A spring-loaded locking pin sits in the side of a whip hub. Please design the piece that keeps it in, guides its stem, backs its spring and ends its travel. It has to come out for cleaning.

Measure from the flat on the hub, outward positive. Below the flat is an M14 × 1 thread, 10.5 mm deep. The stem is 6.9 mm in diameter, with two spanner flats 6 mm apart that reach from +0.5 to +5.5 mm at rest. The pin's 12 mm shoulder has its outer face at -14.5 mm at rest and must stop after 6 mm of pull. The spring stands on that face; it is 9.2 mm outside and must be 16.5 mm long at rest and 10.5 mm pulled. A knob on the stem comes down to +5.5 mm. The flat has room for a 16.5 mm circle.

The stop takes 100 N. A knock on the knob puts about 310 N sideways on the stem's guide. Low-strength, food-grade locking compound goes on the thread. Wet, above food; 1,500 a year.

The positions fix most of this piece. The shank ends at -8.5 mm, where the shoulder meets it after 6 mm. The spring's floor lies at +2 mm, which sets its resting length. The 10 mm bore between them is 10.5 mm deep, so the pulled spring fits wholly inside. A 12 mm shoulder on a 10 mm bore leaves a 1 mm ring of contact, 34.6 mm², or 3 MPa at 100 N.

The collar is 16 mm across and 5 mm high, 0.5 mm below the knob. Its 3 mm floor carries the 7 mm stem hole. At rest the stem's flats lie in that hole, and one that faces the knock takes 3.4 mm off the 6.9 mm of bearing width. That leaves 10.5 mm² of projected area, and the notch takes up to 2.1 mm² more if it comes to lie beside the flat. Over the remaining 8.4 mm², 310 N averages 37 MPa; 304 yields at about 205 MPa. A relief under the collar lets it seat flat on the hub.

For removal, a notch 2 mm wide and 1.5 mm deep crosses the face and takes a forked screwdriver. It is cheaper than a hexagon and easy to brush out. I turn the piece from 304 bar, with thread and bores in one chucking so that the stem runs true.

CAD program (CadQuery, mm):

```python
"""Bushing. Screwed into the hub, so that the lock comes out for cleaning. Its floor seats the spring, and its end stops the pull."""

import cadquery as cq

STROKE = 6
PAD_R = 40
SEAT_R = 24
BUSH_D = 14
BUSH_RELIEF_D = 12.6
SHOULDER_H = 1.5
STEM_D = 7
THREAD_CHAMFER = 0.6
RELIEF_W = 1.6
COLLAR_D, COLLAR_H, EDGE = 16, 5, 0.4
NOTCH_W = 2
NOTCH_H = 1.5
SPRING_BORE, FLOOR_T = 10, 3
SPRING_R = SEAT_R + SHOULDER_H
SHANK_L = PAD_R - SPRING_R - STROKE

shank_r = BUSH_D / 2
bushing = (
    cq.Workplane("XZ")
    .polyline([
        (SPRING_BORE / 2, -SHANK_L), (shank_r - THREAD_CHAMFER, -SHANK_L), (shank_r, THREAD_CHAMFER - SHANK_L),
        (shank_r, -RELIEF_W), (BUSH_RELIEF_D / 2, -RELIEF_W), (BUSH_RELIEF_D / 2, 0),
        (COLLAR_D / 2, 0), (COLLAR_D / 2, COLLAR_H - EDGE), (COLLAR_D / 2 - EDGE, COLLAR_H), (STEM_D / 2, COLLAR_H),
        (STEM_D / 2, COLLAR_H - FLOOR_T), (SPRING_BORE / 2, COLLAR_H - FLOOR_T),
    ])
    .close()
    .revolve(360, (0, 0, 0), (0, 1, 0))
)
notch = cq.Workplane("XY", origin=(0, 0, COLLAR_H)).box(2 * COLLAR_D, NOTCH_W, 2 * NOTCH_H)

result = bushing.cut(notch)
```
